A payload plate under a drone sticks out forward past its mounting posts. Its front end needs a tie up to the nose so that it can't nod.

Datum: belly centre; x sideways, y rearward, z up. The nose is an almost flat, upright wall at about y -173, with two screw holes at x ±23.5, z 31; the screws come from the front. Below z 17 the chin slopes back toward the belly at y -152. The plate is 1.9 mm thick with its top at z -20, and has two 3.4 mm holes at x ±38.5, y -183; those screws come from below. All four are 2.9 mm tapping screws.

The payload line parts at 65 N. Treat that whole pull, downward, as carried here; the posts will in fact take most of it. Outdoors, wet. 100 pieces a year.

Four screw points in two planes, and a sloping chin between them, suggest an open frame of bars. I sinter it in PA12: in sheet metal it would take several bends and still need spacers.

Two eyes, 7.5 mm across, sit on the nose wall, with their backs shaped to it and flat fronts for the screw heads. Two feet stand on the plate, 8.5 mm across and 11 mm tall, with pilot holes for screws from below. A 6 mm strut joins eye and foot on each side. The foot lies 16 mm off the eye's line, so half of 65 N bends the strut by up to 0.53 N m; on 21 mm³ that is 25 MPa, even without help from the cross bars. Each strut starts inside its eye. If it started 3 mm further down its line, just under the eye, it would overlap that by only 0.2 mm, and hold mainly to the end of the lower cross bar, on about 3.4 x 1.4 mm. That is 1.1 mm³, where the same half pull, 15 mm out, would make some 440 MPa; sintered PA12 breaks near 48. Inside the eye, the nose wall and the head recess leave at least 6.5 x 3.9 mm. The half pull acts 14.4 mm to the side of its middle and 8 mm ahead of it: 0.47 N m on 27 mm³ and 0.26 N m on 16 mm³, which with the straight pull make 17 + 16 + 1 = 34 MPa. The head recesses cut into the struts, so I want a pull test there.

Bars across the eyes and the feet keep the sides from spreading. Two 4 mm struts run back under the chin to another cross bar.

The model, in CadQuery:

```python
"""Nose bracket."""

import math
import cadquery as cq

SIDES = (1, -1)


def both(*points):
    """Each point on the right and on the left."""
    return [(side * x, *rest) for x, *rest in points for side in SIDES]


HALF_W, BELLY_HALF_W, CHINE_Z, DECK_Z, ROOF_Z, ROOF_R = 60, 42, 24, 108, 177, 14
NOSE_Y = -174
NOSE_HALF_W = 39.5
CHIN_Z = 17
CHEEK = [(43, -157), (54, -149), (HALF_W, -136)]  # where the nose widens into the sides
TAIL_Y, TAIL_Z, TAIL_R, BELLY_Y = 168, 58, 12, (-152, 72)
DRAFT = 1
PILOT = 2.3
PLATE_Z = -20
BRACKET_FEET = both((38.5, -183))
BRACKET_EYE = (23.5, -177, 31)


def side_x(z):
    """The half width of the fuselage between its chine and its deck."""
    return HALF_W - (DECK_Z - z) * math.tan(math.radians(DRAFT))


def eye_rounds(d, z0, z1):
    """A post, or a hole, on the axis of each eye; z runs forward from the eye's face."""
    x, y, z = BRACKET_EYE
    plane = cq.Workplane("XZ", origin=(0, y, 0)).workplane(offset=z0)
    return plane.pushPoints(both((x, z))).circle(d / 2).extrude(z1 - z0)


def foot_rounds(d, z0, z1):
    """A post, or a hole, from z0 to z1 at each foot."""
    return cq.Workplane("XY", origin=(0, 0, z0)).pushPoints(BRACKET_FEET).circle(d / 2).extrude(z1 - z0)


def block(x, y, z):
    """A block between the given limits."""
    return cq.Workplane("XY").box(x[1] - x[0], y[1] - y[0], z[1] - z[0], centered=False).translate((x[0], y[0], z[0]))


def strut(a, b, d):
    """A round bar from a to b."""
    along = cq.Vector(*b) - cq.Vector(*a)
    return cq.Workplane(cq.Plane(origin=a, normal=along)).circle(d / 2).extrude(along.Length)


def around(width):
    return -width / 2, width / 2


def round_pair(body, middle, r):
    """Round the edge with the given middle, and its twin on the left."""

    def is_here(edge):
        c = edge.Center()
        return math.dist((abs(c.x), c.y, c.z), middle) < 1e-3

    return body.edges().filter(is_here).fillet(r)


def hull_plan():
    right = [(NOSE_HALF_W, NOSE_Y + 2.5), *CHEEK, (HALF_W, TAIL_Y)]
    left = [(-x, y) for x, y in reversed(right)]
    plan = (
        cq.Workplane("XY")
        .polyline(right + left)
        .threePointArc((0, NOSE_Y), right[0])
        .close()
        .extrude(ROOF_Z)
    )
    for (x, y), r in zip(right, (4, 6, 10, 10, TAIL_R)):
        plan = round_pair(plan, (x, y, ROOF_Z / 2), r)
    return plan


def hull_section():
    right = [(BELLY_HALF_W, 0), (side_x(CHINE_Z), CHINE_Z), (HALF_W, DECK_Z), (HALF_W, ROOF_Z)]
    left = [(-x, z) for x, z in reversed(right)]
    section = cq.Workplane("XZ").polyline(right + left).close().extrude(200, both=True)
    for (x, z), r in zip(right, (8, 20, 0, ROOF_R)):
        if r:
            section = round_pair(section, (x, 0, z), r)
    return section


def hull():
    """The fuselage as one solid."""
    side = (
        cq.Workplane("YZ")
        .polyline([
            (BELLY_Y[0], 0),
            (BELLY_Y[1], 0),
            (TAIL_Y + 6, TAIL_Z),
            (TAIL_Y + 6, ROOF_Z + 6),
            (NOSE_Y + 18, ROOF_Z + 6),
            (NOSE_Y - 4, ROOF_Z - 3),
            (NOSE_Y - 4, CHIN_Z + 3),
        ])
        .close()
        .extrude(100, both=True)
        .edges("|X").edges("<Z")
        .fillet(25)
    )
    return hull_plan().intersect(hull_section()).intersect(side)


(x, y, z), (foot_x, foot_y) = BRACKET_EYE, BRACKET_FEET[0]
bracket = (
    eye_rounds(7.5, -5, 0)
    .union(block(around(2 * x), (y + 0.5, y + 5), (z - 5.5, z - 2.5)))
    .union(block(around(2 * x), (y + 1, y + 5), (z + 0.3, z + 2)))
    .union(block(around(2 * foot_x), (foot_y - 5, foot_y + 4), (PLATE_Z, PLATE_Z + 4.5)))
    .union(foot_rounds(8.5, PLATE_Z, PLATE_Z + 11))
)
for side in SIDES:
    bracket = bracket.union(
        strut((side * (x + 0.6), y + 2, z - 0.7), (side * (foot_x - 0.5), foot_y, PLATE_Z + 8), 6)  # it starts inside the eye
    ).union(
        strut((side * (foot_x - 1), foot_y + 2, PLATE_Z + 7), (side * 32, -156, -9), 4)
    )
bracket = (
    bracket.union(strut((-34, -157, -9.3), (34, -157, -9.3), 5))
    .cut(hull())
    .cut(eye_rounds(3.2, -6, 1))
    .cut(eye_rounds(6.2, 0, 6))
    .cut(foot_rounds(PILOT, PLATE_Z, PLATE_Z + 9))
)

result = bracket
```
